Partition between the breaker compartments of a switchboard and the cable compartment beside them. Places are from the frame's front (y) and the floor (z), in mm.

- It lies on two uprights, each 50 deep, centred at y = 25 and 405.
- Lock tongues pass through the front upright between y = 10 and 17, at several heights.
- The top rail's lower edge is at z = 2,118. The wall must reach below the lowest shelf, at z = 185.
- Three shelves end against the wall. Their 6.3 screws go on into the uprights at z = 160, 1,040 and 1,920.
- Control wires cross at y = 300, z = 870 and 1,750, in bundles with plugs off. They run up the wall at y = 230 in the cable compartment. On the breakers' side they run level at z = 800 and 1,680, past y = 170, and then up at y = 300. All these runs need places to be tied.
- Indoor, out of sight. 200 a year.

The wall carries only wires, and the shelves' screws already cross it. It can therefore be a flat 1.5 mm sheet without screws of its own: six 7 mm holes let the shelves' screws clamp it to the uprights.

It measures 408 × 1,967 mm. The front edge stands at y = 18, 1 mm behind the lock tongues' slots. The top ends 1 mm under the rail, and the lower edge at z = 150 covers the lowest shelf's screws.

Two hatches of 60 × 80 mm pass the wires. Their corners have a radius of 15 mm, so that a rubber edging can follow them. A third opening, 80 × 60 mm, lies near the top. Twelve pairs of 3 × 6 mm slots, 10 mm apart, take cable ties directly, so no tie bases are needed.

Galvanised DX51D needs no paint inside the cabinet. The laser cuts the whole piece and nothing is folded.

The part in CadQuery (millimetres):

```python
"""Breaker cable wall. Parts the units from the cable compartment; the shelves' screws and the control wires pass through it.

Drawn flat: x is the depth from the frame's front, y the height above the floor, and the face at z = 0 lies on the uprights.
"""

import cadquery as cq

HEIGHT = 2200
SHEET, THIN = 2, 1.5
GRID = 20
POST_WEB = 50
RAIL_WEB = 80
FRAME_H = HEIGHT - SHEET
WALL_Y = 430  # rear face of the middle row of uprights
POST_YS = (POST_WEB / 2, WALL_Y - POST_WEB / 2)
HATCH, HATCH_R, HATCH_Y, HATCH_Z, TOP_HATCH_Z = (60, 80), 15, 300, 690, 2070
CLEAR_6_3 = 7
UNITS_Z = 180
UNITS_TOP = 1940
BREAKER_BAY = (UNITS_TOP - UNITS_Z) // 2
BREAKER_ZS = (UNITS_Z + BREAKER_BAY, UNITS_Z)
KEEPER_Y, KEEPER_W = 10, 7  # the slots take the tongues even with the door pushed against the frame
TIE_SLOT = (6, 3)
TIE_PITCH = 10
TRUNK_Y, TRUNK_TIE_ZS, BRIDGE_TIE, INSIDE_TIE_Z = 230, (70, 310, 540, 830), (170, 620), 805


def shelf_screws(seams):
    return [(y, z - GRID) for z in seams for y in POST_YS]


def hatch(width, height):
    """A window with rounded corners."""
    return cq.Sketch().rect(width, height).vertices().fillet(HATCH_R)


seams = BREAKER_ZS
x0, y0 = KEEPER_Y + KEEPER_W + 1, UNITS_Z - 30
x1, y1 = WALL_Y - 4, FRAME_H - RAIL_WEB - 1

# A pair of slots for each tie, one to each side of the bundle
sides = (-TIE_PITCH / 2, TIE_PITCH / 2)
ties_along_y = [(TRUNK_Y, z + h) for z in seams for h in TRUNK_TIE_ZS] + [(HATCH_Y, z + INSIDE_TIE_Z) for z in seams]
ties_along_x = [(BRIDGE_TIE[0], z + BRIDGE_TIE[1]) for z in seams]

result = (
    cq.Workplane("XY")
    .moveTo((x0 + x1) / 2, (y0 + y1) / 2)
    .rect(x1 - x0, y1 - y0)
    .extrude(-THIN)
    .pushPoints(shelf_screws((UNITS_TOP, *seams)))
    .hole(CLEAR_6_3)
    .pushPoints([(HATCH_Y, TOP_HATCH_Z)])
    .placeSketch(hatch(*HATCH[::-1]))
    .cutBlind(-THIN)
    .pushPoints([(HATCH_Y, z + HATCH_Z) for z in seams])
    .placeSketch(hatch(*HATCH))
    .cutBlind(-THIN)
    .pushPoints([(x + side, y) for x, y in ties_along_y for side in sides])
    .rect(*TIE_SLOT[::-1])
    .cutBlind(-THIN)
    .pushPoints([(x, y + side) for x, y in ties_along_x for side in sides])
    .rect(*TIE_SLOT)
    .cutBlind(-THIN)
)
```
